At each end of a robot's upper arm this piece joins a tube to a joint housing and carries 150 N m in bending or torsion; 12,000 are needed a year. With heights from the coupling's middle toward the tube, the housing ends in a ring of Ø94 outside and Ø74 inside, its face at 0.65, with 16 radial V notches whose flanks lie at 30° to the face and whose roots are at −1.15, one of them 3.6 wider; a clamp grips behind this piece's rim on a flank that starts at Ø94, height 2.25, and runs inward at 30° to the radius, and its lips need a neck of Ø88 up to 6.5. The housing's skin is Ø116, the tube is Ø86 with a bore of Ø80.8, 26 deep, and ends at 29, and wires with their plugs pass through the middle.

Torque must cross without play, so fifteen of sixteen V teeth seat on the notches' flanks: their tips stop 0.4 short of the roots and the lands 0.2 short of the face. One tooth is 2 wider, in a notch 3.6 wider, so it sets the way round and carries nothing.

The part is round but for its teeth, so it is turned from both ends in 6061-T6, and the teeth are milled. Outside, it narrows from Ø116 to Ø86 with rounded transitions.

The tube is bonded on, which needs no holes in a thin wall. A 3 mm land at Ø80.76 centres it; behind the land the lap drops to Ø80.64 and leaves 0.08 for glue. Over 21.7 mm the bond has 5,500 mm², and 150 N m of torsion shears it at 150,000 / (40.3 × 5,500) = 0.7 MPa. In bending the shear peaks at the two sides farthest from the neutral axis, at twice that: 2 × 150,000 / (40.3 × 5,500) = 1.4 MPa.

The bore is Ø80 at the teeth and Ø74 in the lap, open for the plugs.

CAD program (build123d, mm):

```python
"""Upper arm flare."""

from functools import cache
from math import acos, dist, radians, tan
from types import SimpleNamespace as Sizes
from build123d import *

UPPER_ARM = 425
FOREARM = 392.2
SHOULDER_OFFSET = 137.8
WRIST_2_OFFSET = 99.7
LEAD_IN = 0.5
EDGE = 0.3
SLIP, BOND = 0.02, 0.04  # play a side, taken off the shaft: in a pilot or under retaining compound, and in a glued seat; the tube's lap takes twice BOND
STATOR_BOND = 0.05  # the stator is bought to size, so its epoxy line goes into the bore
BAND_WIDTH = 13
FLANK, RIM_WIDTH, RIM_HEIGHT, NECK_WALL = 30, 4.5, 3, 4
CAST_NECK_WALL = 7
TOOTH_LAND = 0.85
TOOTH_TIP = -0.75
NOTCH_ROOT = -1.15
KEY_TOOTH = 2
WIDE = Sizes(name="Large", r=58, rim=47, screw=51, teeth=16)
NARROW = Sizes(name="Forearm", r=48, rim=37, screw=40.8, teeth=12)
for c in (WIDE, NARROW):
    c.neck = c.rim - RIM_HEIGHT
    c.bore, c.throat = c.neck - NECK_WALL, c.neck - CAST_NECK_WALL
LARGE = Sizes(
    name="Large", r=58, wall=3.5, blend=10, bottom=-60, joint=-66.5, rim=40, slant=21,
    crown=68, crown_tilt=7, crown_round=9, bead=1.8, cap_wall=2.2, post_r=49.5, posts={45: 25, 135: 20, 225: 20, 315: 25},
    # size 25 gear unit
    # A stock unit has its inner bolts on 77; this one is ordered with them on 72, inside the coupling
    gear_r=55, gear_face=-52, gear_seat=-20, pitch_r=32, ring_r=41, ring_width=10, hat=3, screw=4,
    gear_circle=51, gear_screws=12, gear_screw=30, out_circle=36, out_screws=16, out_screw=25, out_grip=7, flange_back=-64.5,
    seal_r=50, seal_width=5, o_ring_r=46.8, shaft_seal_r=24,
    # motor, shaft and bearings
    stator_r=42.5, gap_r=31.5, stack=16, winding=5.5, stator_rim=2.2, rotor_bore=18, phases="WWVVUU", phase_amps=10, lead="AWG18",
    journal_r=15, cam_r=16.5, shaft_r=19, shaft_bore=12.5, bearing_r=21, bearing_width=7, tube_r=10, tube_bore=7.5,
    # The wave spring (free height, N a mm) preloads the bearings with 90 N, and with 65 to 115 N at the limits of its room
    wave_spring=(3.8, 50),
    # Brake: the disc spring (sheet, free and fitted height) presses with 147 N, so the star slips at 2.1 N m: 211 N m at the axis, and 168 after 0.3 of wear
    hub_r=17.5, clutch_r=23, disc_spring=(0.55, 1.35, 0.75), star_root=24.5, star_tip=31, star_tooth=6, star_round=3.5, brake_at=270,
    # From full speed the star strikes the catch with 2 kN; the bearing plate's screws (thread, length, degrees beside each standoff) grip 3 kN
    catch_d=5, guide=10, solenoid_r=42, plate_screw=(4, 12, 10), dowel_at=216,
    # Encoders: the master track has 64 pole pairs of 2.56
    sensor="iC-MU", pole_pairs=64, master_r=26.1, encoder_r=28, reader_hole=(9, 8.5), reader_at=90, reader="Encoder reader board", set_screw_at=180,
    # board
    board_r=53, board_hole=23, port_notch=(40, 48), notch_r=36, tie_r=46, bush_height=17, pin_window=(20, 7),
    sockets={"port": (0, 33, 11), "motor": (0, 33, -11), "tube": (90, 22, 0), "reader": (90, 32, 0), "brake": (270, 32, 0), "port bus": (0, 33, 24), "tube bus": (0, 18, 4)},
    rated=108, peak=150)
SMALL = Sizes(
    name="Small", r=38, wall=3, blend=8, bottom=-45.3, joint=-46.3, rim=23, slant=24,
    crown=55, crown_tilt=0, crown_round=8, bead=1.4, cap_wall=2, post_r=30.5, posts={60: 20, 180: 20, 300: 20},
    # size 14 gear unit
    gear_r=35, gear_face=-40.5, gear_seat=-20, pitch_r=18, ring_r=25, ring_width=6, hat=2.4, screw=3,
    gear_circle=32, gear_screws=8, gear_screw=20, out_circle=22, out_screws=8, out_screw=16, out_grip=5, flange_back=-54.3,
    seal_r=31, seal_width=4, o_ring_r=28.8, shaft_seal_r=15,
    # motor, shaft and bearings
    stator_r=25, gap_r=17.5, stack=8, winding=4, stator_rim=1.6, rotor_bore=10, phases="WVU", phase_amps=2, lead="AWG22",
    journal_r=8.5, cam_r=9.5, shaft_r=11, shaft_bore=6.5, bearing_r=13, bearing_width=5, tube_r=6, tube_bore=3.5,
    # The wave spring preloads the bearings with 35 N, and with 23 to 46 N at the limits of its room
    wave_spring=(3.5, 23),
    # Brake: the disc spring presses with 43 N, so the star slips at 0.36 N m: 36 N m at the axis, and 22 after 0.3 of wear
    hub_r=10, clutch_r=13.5, disc_spring=(0.25, 0.85, 0.45), star_root=13.5, star_tip=16.5, star_tooth=4, star_round=0.8, brake_at=240,
    # The star strikes with 0.6 kN, and the bearing plate's screws grip 1.4 kN
    catch_d=4, guide=7, solenoid_r=23, plate_screw=(3, 10, 14), dowel_at=167,
    # Encoders: the master track has 32 pole pairs of 3
    sensor="iC-MU150", pole_pairs=32, master_r=15.3, encoder_r=17, reader_hole=(8, 7), reader_at=120, reader="Wrist reader board", set_screw_at=195,
    # board
    board_r=34, board_hole=15, port_notch=(25, 32), notch_r=25, tie_r=29, bush_height=15, pin_window=(14, 5.5),
    sockets={"port": (0, 19, 5), "motor": (0, 18.5, -8.5), "tube": (180, 13, -2), "reader": (120, 20.5, 0), "brake": (240, 21, 0), "port bus": (0, 20, 16), "tube bus": (225, 13.5, 0)},
    rated=11, peak=28)
PLATE_THICK = 4
GREASE_WALL = 1
GREASE_RECESS = 1.3
STANDOFF = 18
HEAT_PLATE_THICK = 2
BOARD_WASHER = 0.5
BOARD_THICK = 1.6
STAR_Z = 3.2
STAR_THICK = 1.5
LINING = 0.5
THRUST_THICK = 0.8
THRUST_Z = STAR_Z - LINING - THRUST_THICK
HALL_ROWS = 3.6
CATCH_CLEAR = 0.5
for m in (LARGE, SMALL):
    m.inner = m.r - m.wall
    m.race_face = m.gear_face + m.ring_width + 1
    m.cam_top, m.stator_seat = m.gear_face + m.ring_width - 0.5, m.stator_r + STATOR_BOND
    m.stack_z = m.gear_seat + GREASE_WALL + 1 + m.winding
    m.winding_top = m.stack_z + m.stack + m.winding
    m.lead_r = (m.stator_r - m.stator_rim + m.gap_r + 1.3) / 2
    m.lead_exit = m.lead_r + 1.3
    m.deck = m.winding_top + 2.5
    m.plate = m.deck + PLATE_THICK
    m.front_bearing, m.rear_bearing = m.gear_face - m.bearing_width, m.plate - 1.5 - m.bearing_width
    m.grease_wall_r, m.tip_r, m.sensor_r = m.ring_r + 2.5, m.tube_r - 1, m.master_r - HALL_ROWS / 2
    m.spring_z, m.clutch_top = m.plate + THRUST_Z - m.disc_spring[2], m.plate + STAR_Z + STAR_THICK + LINING
    m.grease_wall_z, m.catch_length = m.gear_seat + GREASE_RECESS - GREASE_WALL, m.solenoid_r - m.star_tip - CATCH_CLEAR
    m.heat_plate = m.plate + STANDOFF
    m.board = m.heat_plate + HEAT_PLATE_THICK + BOARD_WASHER
    m.board_top = m.board + BOARD_THICK
    m.tie_post = (m.tie_r, m.sockets["port"][2] + 4, m.plate)
LARGE_PORT = SHOULDER_OFFSET + LARGE.joint
SHORT_PORT = WRIST_2_OFFSET + SMALL.joint
LARGE.trough, SMALL.trough = (4, 14), (3, 9.5)  # cored round the stator: the sleeve's wall, and the depth
UPPER_TUBE = Sizes(r=43, wall=3, collar=3.5, flare=15, lap=25, lap_bore=37)
FORE_TUBE = Sizes(r=37.5, wall=2, collar=3, flare=13, lap=22, lap_bore=34)
FLARE_RUN = 4
FLARE_ROUND = 8
WRIST_RING_COLLAR = 1.5
SEAT_CUT, LAP_LAND = 0.4, 3  # the tubes' seats are bored; a land centres each lap in its glue
ELBOW_PORT = 68.5
for t in (UPPER_TUBE, FORE_TUBE):
    t.seat, t.seat_r = BAND_WIDTH / 2 + t.collar + t.flare + FLARE_RUN, t.r - t.wall + SEAT_CUT
UPPER_TUBE.length = UPPER_ARM - 2 * (LARGE_PORT + UPPER_TUBE.seat)
FORE_TUBE.length = FOREARM - ELBOW_PORT - FORE_TUBE.seat - SHORT_PORT - WRIST_RING_COLLAR


def spaced(count, start=0):
    return [start + k * 360 / count for k in range(count)]


def corners(points):
    """A closed outline (r, z, break) with its corners broken: a positive break is a chamfer, a negative one a radius.
    Gives (r, z, radius of the arc that ends there; positive where it turns left)."""
    out = []
    for before, here, after in zip(points[-1:] + points[:-1], points, points[1:] + points[:1]):
        size, p = here[2] if len(here) > 2 else 0, Vector(here[:2])
        if not size:
            out.append((p.X, p.Y, 0))
            continue
        u, v = (Vector(before[:2]) - p).normalized(), (Vector(after[:2]) - p).normalized()
        back = size if size > 0 else -size / tan(acos(u.dot(v)) / 2)
        a, b = p + u * back, p + v * back
        out += [(a.X, a.Y, 0), (b.X, b.Y, 0 if size > 0 else size if u.cross(v).Z > 0 else -size)]
    return out


def half_section(points):
    """The sketch of a round piece, to be revolved about z."""
    line = corners(points)
    with BuildSketch(Plane.XZ) as sketch:
        with BuildLine():
            for a, b in zip(line[-1:] + line[:-1], line):
                if b[2]:
                    RadiusArc(a[:2], b[:2], -b[2])
                elif dist(a[:2], b[:2]) > 1e-6:
                    Line(a[:2], b[:2])
        make_face()
    return sketch.sketch


def ring(inner, outer, low, high, edge=0):
    return [(inner, low, edge if inner else 0), (outer, low, edge), (outer, high, edge), (inner, high, edge if inner else 0)]


def flank_z(c, r):
    return RIM_WIDTH / 2 + (c.rim - r) * tan(radians(FLANK))


def toothed_rim(c):
    """From the tips of the teeth up to the neck."""
    return [(c.bore, TOOTH_TIP), (c.rim, TOOTH_TIP), (c.rim, RIM_WIDTH / 2), (c.neck, flank_z(c, c.neck))]


@cache
def vees(rim, bore, teeth, key):
    """Radial prisms with 30 degree flanks: the notches of one flange and the teeth of the other. The first is wider by key."""
    rise = TOOTH_LAND + 0.3 - NOTCH_ROOT
    spread, prisms = rise / tan(radians(FLANK)), []
    for angle in spaced(teeth):
        flat = key / 2 if angle == 0 else 0
        root = [(-flat, NOTCH_ROOT), (flat, NOTCH_ROOT)] if flat else [(0, NOTCH_ROOT)]
        with BuildPart() as prism:
            with BuildSketch(Plane.YZ.offset(bore - 2)):
                Polygon(*root, (flat + spread, NOTCH_ROOT + rise), (-flat - spread, NOTCH_ROOT + rise), align=None)
            extrude(amount=rim - bore + 3)
        prisms.append(prism.part.solid().rotate(Axis.Z, angle))
    return prisms


def tooth_gaps(c, place):
    with BuildPart() as gaps:
        revolve(half_section(ring(c.bore - 1, c.rim + 0.5, TOOTH_TIP - 0.2, TOOTH_LAND)), Axis.Z)
        add(vees(c.rim, c.bore, c.teeth, KEY_TOOTH), mode=Mode.SUBTRACT)
    return [place * gap for gap in gaps.solids()]


def lap(t, foot):
    """From the shoulder to the tip: the centring land, then the glue line."""
    land, r = t.seat_r - SLIP, t.seat_r - 2 * BOND
    return [(land, foot), (land, foot + LAP_LAND), (r, foot + LAP_LAND + EDGE), (r, foot + t.lap, 0.8)]


def tube_end_section(c, t):
    """The flared end of an arm tube: toothed coupling, flare, and the lap that is bonded into the tube."""
    shoulder, bore, top = BAND_WIDTH / 2, t.lap_bore, t.seat + t.lap
    return [*toothed_rim(c), (c.neck, shoulder), (c.r, shoulder, EDGE), (c.r, shoulder + t.collar, -2), (t.r, t.seat - FLARE_RUN, -FLARE_ROUND),
            (t.r, t.seat), *lap(t, t.seat), (bore, top, LEAD_IN), (bore, shoulder + 6), (c.bore, shoulder + 3)]


c = WIDE
t = UPPER_TUBE

with BuildPart() as end:
    revolve(half_section(tube_end_section(c, t)), Axis.Z)
    add(tooth_gaps(c, Pos()), mode=Mode.SUBTRACT)

result = end.part
```
